Between the bed of a pipe cutter and the trestle beside it runs a floor-level beam, 10,180 mm long in all, that ties the two together. From the bed side come seven cross members, 101.6 mm high and 50.8 mm wide. On the trestle side seven post feet, 114.3 mm high and wide, stand against it, and seven short members of the same height butt against it beside them. Posts are up to 1,960 mm apart and bring about 1 kN each. A shelf with a 40 kg power source also rests partly on its top. The underside is 5.7 mm above the floor and the top must be level with the feet, at 120 mm. Everything is welded and painted together. Bar arrives in 6 m lengths, and sixty machines are built a year.

Stock of 6 m can't give 10,180 mm in one piece, so the beam is two equal lengths of 5,090 mm, butted and welded: 120 pieces a year.

S235 channel suits both sides. Its flat back, 114.3 mm high, takes the post feet and short members flush at top and bottom. Its open side faces the bed, and the 104.8 mm between the flanges lets the 101.6 mm cross members slip in and rest on the lower flange while they are welded. That locates them without a fixture for height.

The flanges are 31.75 mm wide, enough to seat the members. Even if a post's 1 kN landed midway between supports 1,960 mm apart, the moment would be 490 N m on a section modulus of about 23,800 mm³, or 21 MPa. Both ends are sawn square and their edges broken on the grinder, and there are no holes.

The model, in FreeCAD:

```python
"""Middle beam: one of its two equal lengths, stood on end.

z runs along the beam and x up it, with x = 0 at half its height, 62.85 mm above the floor. Its back lies on y = 0 and its flanges point to +y, toward the bed.
"""

import FreeCAD as App
import Part
from FreeCAD import Vector

CHANNEL = 114.3
WEB = 4.76
MID_FLANGE = 31.75
TRESTLE_L = 10180

width = CHANNEL
flange = MID_FLANGE
length = TRESTLE_L / 2

piece = Part.makeBox(width, flange, length, Vector(-width / 2, 0, 0))
piece = piece.cut(Part.makeBox(width - 2 * WEB, flange, length, Vector(-width / 2 + WEB, WEB, 0)))

result = piece
Part.show(result)
```
